We need 40 right-hand side walls a year for a rover's welded hull. Millimetres: y from mid-length toward the tail, z from the ground; outer face 292 from the centreline.

- Floor outline: y ±654 down to z 280, then 45° to z 155.
- Deck seats: z 349 up to y 228, z 379 from y 314; M6, 275 from the centreline, at y -583, -446, -218, 10, 390, 560.
- Deck riser between the seats, welded to the inner face; the wall's top edge follows it: z 349 to y 262, a straight slope to z 379 at y 283, then level to y 314.
- Axle bearings: y ±450, z 242, sliding 2 in and 10 out; spigot 79.95, four M10 on a 100 circle; 6.6 kN each.
- Drive bearing plate inside, 118 high, 72 wide, fitted from outside: M8 at y ±16, z 242 ±50. Its cover: M6 at y ±48, ±119, z 242 ±60.
- M16 glands: y -32, -4, 24, z 329.
- Tray wall: M6 at z 331, y ±255, ±395, ±540, and y 628, z 355. Bumper: M5 at y -631, z 313.
- Rain and splash outside.

The sliding bearings shape this wall. Each gets a level slot 80.5 mm high for its spigot, with 12 mm of run, and four 11 mm slots for its screws. The screw slots run into the large one, so each bearing has a single opening.

Clamping carries the load: at 45 N m an M10 pulls about 22.5 kN, and four at friction 0.12 hold 10.8 kN against 6.6. The sheet is 2.66 mm S235, laser-cut, which welds to the floor.

The drive bearing plate is taller than I want the opening to be. The opening is 224 x 92 mm, so the plate passes lying down and is turned upright inside. Its screw holes reach within 45 mm of the axis, but the opening's edge lies at 46. Two tabs, 5 mm high, give those holes metal all round.

Both deck seats are rims folded inward, with reliefs at their ends. Seats for closed clinch nuts are drilled, so the screws in them can't leak.

The model, in CadQuery:

```python
"""Right hull side."""

import math
import cadquery as cq

HULL_T, HULL_R = 2.66, 3.2  # steel
CLEAR = {3: 3.4, 4: 4.5, 5: 5.5, 6: 6.6, 8: 9, 10: 11}  # clearance holes, ISO 273
NUT_HOLE = {5: 6.4, 6: 8.7}  # drilled seats of self-clinching nuts
SIDES = ENDS = (-1, 1)
TYRE_R = 242
AXLE_Y = 450
AXLE_Z = TYRE_R
HULL_X, NOSE_Y, BELLY_Z, CHIN_Z = 292, 654, 155, 280
RIM_Z, REAR_Z = 349, 379  # the rims under the front and the rear deck
BELLY_Y = NOSE_Y - (CHIN_Z - BELLY_Z)  # nose and tail rise at 45 degrees
RIM_X, NOSE_LIP_Y, TAIL_LIP_Y = 260, -610, 620  # inner edges of the rims
LIP_SCREW_Y = -583
RISER = [(228, RIM_Z), (262, RIM_Z), (283, REAR_Z), (314, REAR_Z)]
RELIEF = 3  # bend reliefs; the hull's are welded shut and ground flush, but drawn open
SERVICE = (224, 92)
SERVICE_SCREWS = [(y, e * 60) for y in (-119, -48, 48, 119) for e in ENDS]
SERVICE_TAB = (26, 5)  # half width and height of the tabs for the bearing plate
GLAND_Z, GLAND_D, GLAND_YS = 329, 16, (-32, -4, 24)
DECK_SCREW_X = 275
FRONT_DECK_SCREWS = [(-DECK_SCREW_X, y) for y in (LIP_SCREW_Y, -446, -218, 10)]
REAR_DECK_SCREWS = [(-DECK_SCREW_X, y) for y in (390, 560)]
WALL_SCREWS = [(e * y, 331) for e in ENDS for y in (255, 395, 540)] + [(628, 355)]
FLAP_SCREW = (-631, 313)
FLANGE_PCD = 100
TAKE_UP = (-2, 10)
SLOT_GUIDE = 80.5
SLOT_Y = AXLE_Y + sum(TAKE_UP) / 2
SLOT_RUN = TAKE_UP[1] - TAKE_UP[0]
BEARING_PLATE_SCREWS = [(a * 16, b * 50) for a in SIDES for b in SIDES]


def both_sides(half):
    """A closed outline from its half at +x."""
    return half + [(-x, y) for x, y in half[::-1]]


def about_axis(points, y):
    return [(y + a, AXLE_Z + b) for a, b in points]


HULL_OUTLINE = [(-NOSE_Y, RIM_Z), (-NOSE_Y, CHIN_Z), (-BELLY_Y, BELLY_Z), (BELLY_Y, BELLY_Z), (NOSE_Y, CHIN_Z), (NOSE_Y, REAR_Z)]
DIAGONAL = math.sqrt(0.5)
FLANGE_HOLES = [(a * FLANGE_PCD / 2 * DIAGONAL, b * FLANGE_PCD / 2 * DIAGONAL) for a in SIDES for b in SIDES]

drop = HULL_T + HULL_R
rims = [
    (TAIL_LIP_Y - RELIEF, RISER[-1][0] + RELIEF, REAR_Z, REAR_DECK_SCREWS),
    (RISER[0][0] - RELIEF, NOSE_LIP_Y + RELIEF, RIM_Z, FRONT_DECK_SCREWS),
]


def under_rim(a, b, z):
    low = z - drop - RELIEF
    return [(a + RELIEF, z), (a + RELIEF, low), (a, low), (a, z - drop), (b, z - drop), (b, low), (b - RELIEF, low), (b - RELIEF, z)]


def rim(a, b, z, screws):
    """The bend and the flange on top of the wall, from y = b to y = a."""
    x, low = -HULL_X + drop, z - drop  # centre of the bend
    return (
        cq.Workplane("XZ", origin=(0, a, 0))
        .moveTo(-HULL_X, low)
        .threePointArc((x - drop * DIAGONAL, low + drop * DIAGONAL), (x, z))
        .lineTo(-RIM_X, z)
        .lineTo(-RIM_X, z - HULL_T)
        .lineTo(x, z - HULL_T)
        .threePointArc((x - HULL_R * DIAGONAL, low + HULL_R * DIAGONAL), (x - HULL_R, low))
        .close()
        .extrude(a - b)
        .edges("|Z and >X")
        .fillet(2)
        .cut(
            cq.Workplane("XY", origin=(0, 0, z - HULL_T))
            .pushPoints(screws)
            .circle(NUT_HOLE[6] / 2)
            .extrude(HULL_T)
        )
    )


# wall
outline = HULL_OUTLINE + under_rim(*rims[0][:3]) + [RISER[2], RISER[1]] + under_rim(*rims[1][:3])
rounded = HULL_OUTLINE + [RISER[2]]
side = (
    cq.Workplane("YZ", origin=(-HULL_X, 0, 0))
    .polyline(outline)
    .close()
    .extrude(HULL_T)
    .edges("|X")
    .filter(lambda e: any(math.dist((e.Center().y, e.Center().z), q) < 0.1 for q in rounded))
    .fillet(drop)
)

# The wide slot guides a bearing's spigot, and its four screws slide beside it.
side = (
    side.pushPoints([(e * SLOT_Y, AXLE_Z) for e in ENDS])
    .slot2D(SLOT_RUN + SLOT_GUIDE, SLOT_GUIDE)
    .cutBlind(HULL_T)
    .pushPoints([q for e in ENDS for q in about_axis(FLANGE_HOLES, e * SLOT_Y)])
    .slot2D(SLOT_RUN + CLEAR[10], CLEAR[10])
    .cutBlind(HULL_T)
)

# service opening, with two tabs that reach into it
w, h = SERVICE[0] / 2, SERVICE[1] / 2
tip, tab = SERVICE_TAB
root = tip + tab
opening = (
    cq.Workplane("YZ", origin=(-HULL_X, 0, AXLE_Z))
    .polyline(both_sides([(tip, tab - h), (root, -h), (w, -h), (w, h), (root, h), (tip, h - tab)]))
    .close()
    .extrude(HULL_T)
    .edges("|X and (<Y or >Y)")
    .fillet(12)
)
side = side.cut(opening)

# screws, glands and nuts
side = (
    side.pushPoints(about_axis(BEARING_PLATE_SCREWS, 0))
    .circle((CLEAR[8] + 1) / 2)  # the plate finds its place by the shaft
    .cutBlind(HULL_T)
    .pushPoints([(y, GLAND_Z) for y in GLAND_YS])
    .circle((GLAND_D + 0.3) / 2)
    .cutBlind(HULL_T)
    .pushPoints([FLAP_SCREW])
    .circle(NUT_HOLE[5] / 2)
    .cutBlind(HULL_T)
    .pushPoints(WALL_SCREWS + about_axis(SERVICE_SCREWS, 0))
    .circle(NUT_HOLE[6] / 2)
    .cutBlind(HULL_T)
)

for r in rims:
    side = side.union(rim(*r))

result = side
```
